Three of these hold a heated plate above a steel floor, so we need 9,000 a year. Each stands round an M3 screw that comes up through the floor and threads into the plate.

Measured from the floor's top: the plate's underside must sit at 33.8 mm. A thin clamp ring, pushed down by squeezed foam, must rest with its underside at 27.1 mm. Clamp ring, foam and heater all have 8 mm holes where the post passes.

The screw is drawn up to 800 N. The top end sees 120 °C at worst, while the floor stays near room temperature. As little heat as possible should go down the post.

The post has to stay stiff under a constant 800 N at 120 °C and still insulate, so it is moulded in PPS-GF40.

It is a plain sleeve, 33.8 mm long and 7 mm across at its widest, which leaves 0.5 mm all round in the 8 mm holes. A collar, 12 mm across and 2 mm thick, has its top at 27.1 mm. It reaches 2 mm past the clamp ring's hole and sets the foam's squeeze without adjustment.

The smallest section is the foot, 6.4 mm outside and 3.6 inside: 22 mm², so 800 N makes 36 MPa. The bore narrows from 3.6 mm at both ends to 3.3 in the middle, so that two core pins can draw. The outside tapers away from the collar for the same reason.

The part in CadQuery (millimetres):

```python
"""Post. A sleeve on the screw from base to hot plate. Its collar carries the clamp plate and sets the pad's squeeze."""

import cadquery as cq

RIM_Z = 6
CLEAR = 3.4
BLOCK_Z = 68
BLOCK_H = 17
PLATE_H, HEATER_T, PAD_T, PAD_SQUEEZE, CLAMP_T = 10, 1.5, 5, 1.3, 1.5
PLATE_Z = BLOCK_Z - BLOCK_H - PLATE_H
CLAMP_Z = PLATE_Z - HEATER_T - PAD_T + PAD_SQUEEZE - CLAMP_T
POST_D = 7
BASE_T = 1.2
FLOOR_Z = RIM_Z + BASE_T


def turned(*profile):
    """A body of revolution about z from points (r, z)."""
    return cq.Workplane("XZ").polyline(profile).close().revolve(360, (0, 0, 0), (0, 1, 0))


r, collar, top = POST_D / 2, CLAMP_Z - FLOOR_Z, PLATE_Z - FLOOR_Z

result = turned(
    (CLEAR / 2 + 0.1, 0),
    (r - 0.3, 0),
    (r, collar - 2),
    (r + 2.4, collar - 2),
    (r + 2.5, collar),
    (r, collar),
    (r - 0.1, top),
    (CLEAR / 2 + 0.1, top),
    (CLEAR / 2 - 0.06, top / 2),
)
```
